Design the piece that keeps an actuator's sliding rod from turning and trips its two optical switches.

Datum: floor of the rod's pocket, 4.4 mm from the rod's axis; x down the rod, z outward.
- Pocket: 4.6 mm wide with round ends centred at x = 0 and 10.2; an M2 thread at x = 5.3.
- The anodised aluminium housing's slot has flanks at y = −2.3 and +2.7, from about z = 1.7 to 5.0. In the upper half of the travel, the flanks beside x = 0 begin only at z = 3.4.
- Torque up to 95 mNm presses toward y = −2.3. A separate leaf spring, 0.8 mm thick and 2.7 mm wide, bears on the other flank with 10.5 N. Its root lies on y = 0 from x = 8.1 on and must be held here.
- At mid travel the switches stand 14.3 mm up and down the rod from x = 0. Their gaps run along y = 0, 3 mm wide, from z = 8.0 to 10.8.
- A motor passes over the rest at z = 5.4.
- Travel 14.2 mm each way to the hard stops, greased. The upper stop is the slot's end, which this piece's round end beside the flag meets with up to 140 N. 360 a year.

One small piece does four jobs, so I mill it from phosphor bronze, which slides well on a greased, anodised flank; bare aluminium would gall. Nearly all of it is cut in one set-up.

The body fits the pocket with 0.02 mm to spare and is 4.9 mm high, under the motor. Only a pad about 3 mm long, beside the flag, touches the slot; the flank beyond is relieved by 0.3 mm. The torque acts about 7.9 mm from the rod's axis: 95 / 7.9 = 12 N. With the spring's 10.5 N, the pad carries 22.5 N. In the upper half of the travel it bears on only about 4.4 mm², which gives 5 MPa, low for both metals.

At the upper stop the pocket's far end takes the thrust. The 140 N acts about 3.4 mm above the middle of the pocket's wall and tips the body about its far end, 7.2 mm from the screw: 140 × 3.4 / 7.2 = 66 N, which an M2 screw holds easily.

A notch with its floor at z = 2.2 sinks the M2 screw's head below the top. Past it, a slit 0.82 mm wide takes the 0.8 mm leaf, with room for a film of solder.

The flag is 1.5 mm thick, which leaves 0.75 mm each side in the switch. It rises to 10.2 mm, 0.6 mm short of the gap's floor.

The model, in CadQuery:

```python
"""Guide key. Keeps the rod from turning, and carries the flag for both optical switches. From the flag's foot: x down the strut, z outward."""

import cadquery as cq

KEY_W = 4.6
KEY_L = 14.8
KEY_H = 4.9
KEY_NOTCH = (3, 7.6)
KEY_FLOOR = 2.2
KEY_HOLE_D = 2.2
KEY_RELIEF, KEY_RELIEF_Z, KEY_RELIEF_R = 0.3, 1.5, 2  # only the pad beside the flag touches the key way
FLAG_L, FLAG_W, FLAG_TOP = 2, 1.5, 10.2
LEAF_T = 0.8
KEY_SLIT = LEAF_T + 0.02
UP = (True, True, False)
KEY_SPAN, KEY_FIT_W, KEY_SCREW_X = KEY_L - KEY_W, KEY_W - 0.02, sum(KEY_NOTCH) / 2  # KEY_SPAN: between the centres of the key's round ends
KEY_RELIEF_AT = (KEY_SCREW_X - 1, KEY_RELIEF - KEY_FIT_W / 2 - KEY_RELIEF_R)

relief = (
    cq.Workplane("XY", origin=(0, 0, KEY_RELIEF_Z))
    .pushPoints([(KEY_RELIEF_AT[0] + KEY_L / 2, KEY_RELIEF_AT[1])])
    .slot2D(KEY_L + 2 * KEY_RELIEF_R, 2 * KEY_RELIEF_R)
    .extrude(KEY_H)
)
floor = cq.Workplane("XY", origin=(KEY_SCREW_X, 0, KEY_FLOOR))

key = (
    cq.Workplane("XY")
    .pushPoints([(KEY_SPAN / 2, 0)])
    .slot2D(KEY_SPAN + KEY_FIT_W, KEY_FIT_W)
    .extrude(KEY_H)
    .union(cq.Workplane("XY").box(FLAG_L, FLAG_W, FLAG_TOP, centered=UP))
    .cut(relief)
    .cut(floor.box(KEY_NOTCH[1] - KEY_NOTCH[0], KEY_W, KEY_H, centered=UP, combine=False))
    .cut(floor.box(KEY_L, KEY_SLIT, KEY_H, centered=(False, True, False), combine=False))
    .pushPoints([(KEY_SCREW_X, 0)])
    .circle(KEY_HOLE_D / 2)
    .cutBlind(KEY_FLOOR)
)

result = key
```
